A switch's handle needs a firm seat on a box wall 1.5 mm thick.

Datum: its axis. A fixed journal with an M14 thread is clamped there by a nut 7 mm high. The handle's back runs 11 mm off the wall. Its 10 mm drive pin passes through at 22 mm radius and must be stopped after 90 degrees, from 15 degrees past straight down (line-end side) round to the load-end side. A cam's M6 stop screw comes through 6.4 mm towards the line end and 26.2 mm up. An inner stop's two M5 screws come through 52 and 71 mm towards the load end, 12 mm up. An M5 stud pressed into the wall comes through 18 mm towards the line end and 12.6 mm down. The cover's rim hangs to 32.5 mm above the axis; the wall ends 64 mm below it.

At OFF a padlock, 6 to 7 mm shackle, must tie the handle's tail here. A 200 N pull acts 117 mm out. 2,000 a year.

Everything that loads the thin wall here can share one plate, so I make it 110 mm long: it spreads the journal's tilt over the wall and takes both stop screws and the cam's stop. It is 3 mm thick; with the 7 mm nut that leaves 1 mm under the handle. The top edge stays 1 mm below the cover's rim.

A curved slot, 10.8 mm wide, lets the pin through, and its ends stop the handle. A 200 N pull brings 1,060 N to the pin, about 35 MPa on the slot's end.

The lug for the padlock is 24 mm wide with a 10 mm hole 74 mm below the axis. Any hole nearer than 69 mm would be partly shut by the wall behind it. Forcing the locked handle puts 316 N there, about 42 MPa at the lug's root.

S235, laser cut flat, puts all the holes in one setting. Painted.

CAD program (CadQuery, mm):

```python
"""Pivot plate."""

from math import asin, atan2, cos, degrees, hypot, radians, sin
import cadquery as cq

PLATE = 3  # steel of the mechanism
LOCK_R = 74
LOCK_D = 10
LOCK_WIDTH = 24
PIVOT_Y = 234
PIVOT_Z = 54
BLADE_OPEN = 45
FORK_ANGLE = 69
AXIS_Y, AXIS_Z = 215, 64
ROD = 8
THROW = 33
EAR_R = 16
EAR = 14
EAR_RELIEF = 3
CAM_TRAVEL = 110
CAM_LEAD = 40
STUD_D = 10
STUD_R = 22
STUD_ANGLE = 285
STOP_R = 27
STOP_HEAD = 10
PLATE_SCREWS = [(-71, 12), (-52, 12)]
HANDLE_TRAVEL = 90
TRUNNION_THREAD = (14, 1.5)


def polar(r, angle):
    return r * cos(radians(angle)), r * sin(radians(angle))


def crank_angle(blade_angle):
    """Where the crank stands when it lies in the forks' slots."""
    slot = radians(FORK_ANGLE + blade_angle)
    return degrees(slot + asin(((AXIS_Y - PIVOT_Y) * sin(slot) - (AXIS_Z - PIVOT_Z) * cos(slot)) / THROW))


CRANK_OFF = crank_angle(BLADE_OPEN)
CRANK_TRAVEL = CRANK_OFF - crank_angle(0)
EAR_ASIDE = degrees(atan2(EAR / 2, EAR_R) + asin(ROD / 2 / hypot(EAR_R, EAR / 2)))
CLOSING_EAR = CRANK_OFF + EAR_ASIDE + CAM_TRAVEL - CRANK_TRAVEL
STOP_AT = polar(STOP_R, CLOSING_EAR - CAM_TRAVEL + degrees(asin((EAR / 2 + EAR_RELIEF - STOP_HEAD / 2) / STOP_R)))
PLATE_STUD = polar(STUD_R, STUD_ANGLE + CAM_LEAD)


def curved_slot(r, start, sweep_angle, width, depth):
    end = start + sweep_angle
    middle = start + sweep_angle / 2
    inner, outer = r - width / 2, r + width / 2

    def tip(angle, direction):
        x, y = polar(r, angle)
        dx, dy = polar(width / 2, direction)
        return x + dx, y + dy

    return (
        cq.Workplane("XY")
        .moveTo(*polar(outer, start))
        .threePointArc(polar(outer, middle), polar(outer, end))
        .threePointArc(tip(end, end + 90), polar(inner, end))
        .threePointArc(polar(inner, middle), polar(inner, start))
        .threePointArc(tip(start, start - 90), polar(outer, start))
        .close()
        .extrude(depth)
    )


def stud_slot(start, travel, play, depth):
    """Clear of the drive pin at its sides; its ends stop the pin after this travel."""
    short = degrees((play / 2 - 0.03) / STUD_R)
    return curved_slot(STUD_R, start + short, travel - 2 * short, STUD_D + play, depth)


plate = (
    cq.Workplane("XY")
    .polyline([
        (-80, -36),
        (-LOCK_WIDTH / 2, -36),
        (-LOCK_WIDTH / 2, -LOCK_R - LOCK_D),
        (LOCK_WIDTH / 2, -LOCK_R - LOCK_D),
        (LOCK_WIDTH / 2, -36),
        (30, -36),
        (30, 31.5),
        (-80, 31.5),
    ])
    .close()
    .extrude(PLATE)
    .edges("|Z")
    .fillet(6)
)

# the slot's ends stop the handle
plate = plate.cut(stud_slot(STUD_ANGLE - HANDLE_TRAVEL, HANDLE_TRAVEL, 0.8, PLATE))

plate = (
    plate.faces(">Z")
    .workplane(origin=(0, 0, 0))
    .hole(TRUNNION_THREAD[0] + 0.2)
    .pushPoints(PLATE_SCREWS + [PLATE_STUD])
    .hole(5.3)
    .pushPoints([STOP_AT])
    .hole(6.2)
    .pushPoints([(0, -LOCK_R)])
    .hole(LOCK_D)
)

result = plate
```
